- A ring in a magnetic fluid seal, which keeps air out of a vacuum chamber round a rotating shaft. It leads the field of the magnets on both its sides to the shaft, where the field holds the fluid.
- Datum: the seal's axis. The ring sits in a ground Ø78 bore and must be gas-tight there by itself, because the magnets are stacked dry.
- A magnetic sleeve, Ø64, turns inside it at up to 45 rpm. With all fits at their limits the two can be 0.07 mm off centre, and they must never touch.
- Ring magnets lie on both faces: 77.8 mm outside, 68 mm inside.
- The whole stack, with eight rings of fluid, holds back 1 bar.
- Baked at 80 °C; 450 a year.

The field must reach the fluid, so the ring has to be magnetic, and beside a vacuum it should not rust. 17-4PH stainless is both. The ring is turned, with the bore and outside finished concentric.

The bore is Ø64.24, a gap of 0.12 mm. At the worst offset 0.05 mm remains. A wider gap would weaken the field that holds the fluid.

The ring is 5 mm thick. A groove with sloping sides, 1.5 mm deep, divides the bore into two tips, each 0.5 mm wide, beside the magnets. Each tip crowds the field and holds its own ring of fluid, so one pole does the work of two.

The outside is Ø77.99, to slide into the bore. Its O-ring groove is 2 mm wide and 1.15 mm deep and squeezes a 1.5 mm cord by 23%. That leaves 1.5 mm of metal on each side.

CAD program (build123d, mm):

```python
"""Outer middle pole."""

from build123d import *

CORD_GROOVE = 2
CORD_DEPTH = 1.15
UNDERCUT_DEPTH = 0.2
BEARINGS = {"6812": (60, 78, 10), "6004": (20, 42, 12), "6805": (25, 37, 7), "6803": (17, 26, 5)}
OUTER_D, OUTER_BORE, OUTER_B = BEARINGS["6812"]
MID_POLE_T = 5
POLE_GAP = 0.12
POLE_TIP = 0.5
OUTER_SLEEVE_D = 64
SEAL_PLAY = 0.01  # of poles in their bore and sleeves on their shaft; with all fits at their limits the tips are 0.07 off centre


def section(*corners):
    """Half section of a turned piece, from corners (radius, z) or (radius, z, chamfer)."""
    points = []
    for k, corner in enumerate(corners):
        here = Vector(corner[:2])
        beside = [Vector(corners[(k + step) % len(corners)][:2]) for step in (-1, 1)]
        points += [here + (other - here).normalized() * corner[2] for other in beside] if corner[2:] else [here]
    return Plane.XZ * Face(Wire.make_polygon(points))


def undercut(r, low, high, depth=UNDERCUT_DEPTH):
    """Corners of a relief groove in a shaft, upward."""
    return (r, low), (r - depth, low), (r - depth, high), (r, high)


def cord_groove(r, z, depth=CORD_DEPTH):
    """Corners of an O-ring's groove round a shaft or rim, upward."""
    return undercut(r, z - CORD_GROOVE / 2, z + CORD_GROOVE / 2, depth)


def pole_rim(bore, t):
    """Corners of a pole's rim, upward. Each pole has its own O-ring, so that no magnet or joint between them has to be gas-tight."""
    rim = (bore - SEAL_PLAY) / 2
    return (rim, 0, 0.3), *cord_groove(rim, t / 2), (rim, t, 0.3)


sleeve = OUTER_SLEEVE_D
bore = OUTER_BORE

tip = sleeve / 2 + POLE_GAP
with BuildPart() as pole:
    revolve(section((tip, 0), *pole_rim(bore, MID_POLE_T), (tip, MID_POLE_T), (tip, MID_POLE_T - POLE_TIP),
                    (tip + 1.5, MID_POLE_T / 2 + 0.75), (tip + 1.5, MID_POLE_T / 2 - 0.75), (tip, POLE_TIP)))

result = pole.part
```
